Job: carry 63 A from a clamped cable down to a motor starter's line clamp, one piece per pole, 600,000 a year. Datum in mm: z up from the piece's lower end, y back from the face that the cable is pressed on.

- Starter clamp: M4 screw centred at z 3, only loosened for fitting; takes flat copper 1.5 thick, up to 8 wide, front face at y 3.5.
- Steel cage around the upper end: z 21.7–31.7, inside 8 wide, rear wall at y 1.5. A shoe 7 wide presses the cable at z 22.7–31.3 with 3.3 kN.
- Plastic base: floor at z 19.1 with a 7.9 wide passage; room above it 9.7 wide. Lifting the base must lift this piece.
- Plastic rear wall from y 4.15, lower edge z 14.7; pass beneath it.
- Roof seat: 7.4 wide, ends at z 33.1.
- Cable pull: 135 N upwards.

Conductor and connection can be one stamping from 1.5 mm copper ETP, which leaves no joint between cable and starter clamp. A progressive die suits 600,000 a year.

The lower end is an open fork, 7.5 mm wide with a 4.3 mm slot, so it slides under the loosened M4 screw. Round-tipped prongs help it in. A 45° joggle takes the strip back 3.5 mm beneath the plastic wall; its inner bend radius is 1.2 mm.

The pad is 7 mm wide to pass inside the cage, whose rear wall backs it against the 3.3 kN. Three coined grooves, 0.2 mm deep, bite into the strands against the pull. At a groove 9.6 mm² remains, or 6.6 A/mm².

Below the cage two lugs widen the strip to 9.5 mm. They stand on the floor beside the passage, so the base cannot lift without the strip.

CAD program (CadQuery, mm):

```python
"""Fork strip. Z counts from its lower end; y from the terminal's front face, so the cable is pressed on the face at y 18.5."""

from math import radians, tan
import cadquery as cq

PLAY = 0.1  # on each side in a moulded seat
DEPTH = 23.7
TOP_Z = 34
COLLAR_Y = 14.8
SCREW_Z = 27
ROOF = 0.9
THROAT_D = 7.2  # passes the 7.0 gauge of IEC 60947-1 for rigid 25 mm2 and flexible 16 mm2
CEILING_Z = TOP_Z - ROOF
STRIP_W, STRIP_T, FORK_Y, FORK_SLOT, FORK_SLOT_H = 7.5, 1.5, 22, 4.3, 5.1
JOGGLE_Z, JOGGLE_ANGLE, STRIP_R = 16.9, 45, 1.2
LUG_Z, LUG_H, LUG_SPAN, PUNCH_R = 19.1, 2.3, 9.5, 0.3
GROOVE_L, GROOVE_W, GROOVE_H, GROOVE_PITCH, GROOVES = 4.5, 0.6, 0.2, 2.4, 3
PRONG = (STRIP_W - FORK_SLOT) / 2
PAD_Y, PAD_TOP = COLLAR_Y + THROAT_D / 2 + PLAY, CEILING_Z - PLAY
GROOVE_Z = [SCREW_Z + (n - (GROOVES - 1) / 2) * GROOVE_PITCH for n in range(GROOVES)]
JAW_W = 7

half, drop = STRIP_T / 2, (FORK_Y - PAD_Y) / tan(radians(JOGGLE_ANGLE))
shift = half * tan(radians(JOGGLE_ANGLE / 2))  # of the bend corners on either face of the strip
pad_outer, pad_inner = (PAD_Y, JOGGLE_Z - shift), (PAD_Y + STRIP_T, JOGGLE_Z + shift)
fork_inner, fork_outer = (FORK_Y, JOGGLE_Z - drop - shift), (FORK_Y + STRIP_T, JOGGLE_Z - drop + shift)
near = cq.selectors.NearestToPointSelector

# Above the fork: a joggle that passes under the rear wall, and the pad
strip = (
    cq.Workplane("YZ")
    .polyline([
        (PAD_Y, PAD_TOP), pad_outer, fork_inner, (FORK_Y, 0),
        (FORK_Y + STRIP_T, 0), fork_outer, pad_inner, (PAD_Y + STRIP_T, PAD_TOP),
    ])
    .close()
    .extrude(LUG_SPAN / 2, both=True)
    .edges(near((0, *pad_inner)) + near((0, *fork_inner)))
    .fillet(STRIP_R)
    .edges(near((0, *pad_outer)) + near((0, *fork_outer)))
    .fillet(STRIP_R + STRIP_T)
)

# Two lugs stand on the plastic base's floor; two round-tipped prongs at the bottom
outline = (
    cq.Workplane("XZ")
    .moveTo(0, PAD_TOP)
    .lineTo(JAW_W / 2, PAD_TOP)
    .lineTo(JAW_W / 2, LUG_Z + LUG_H)
    .lineTo(LUG_SPAN / 2, LUG_Z + LUG_H)
    .lineTo(LUG_SPAN / 2, LUG_Z)
    .lineTo(STRIP_W / 2, LUG_Z)
    .lineTo(STRIP_W / 2, PRONG / 2)
    .tangentArcPoint((FORK_SLOT / 2, PRONG / 2), relative=False)
    .lineTo(FORK_SLOT / 2, FORK_SLOT_H - FORK_SLOT / 2)
    .tangentArcPoint((0, FORK_SLOT_H), relative=False)
    .mirrorY()
    .extrude(-DEPTH)
    .edges("|Y")
    .edges(cq.selectors.BoxSelector((-LUG_SPAN, 0, JOGGLE_Z), (LUG_SPAN, DEPTH, SCREW_Z)))
    .fillet(PUNCH_R)
)
strip = strip.intersect(outline)

# Coined grooves bite into the strands
grooves = (
    cq.Workplane("XZ", origin=(0, PAD_Y, 0))
    .pushPoints([(0, z) for z in GROOVE_Z])
    .rect(GROOVE_L, GROOVE_W)
    .extrude(-GROOVE_H)
)

result = strip.cut(grooves)
```
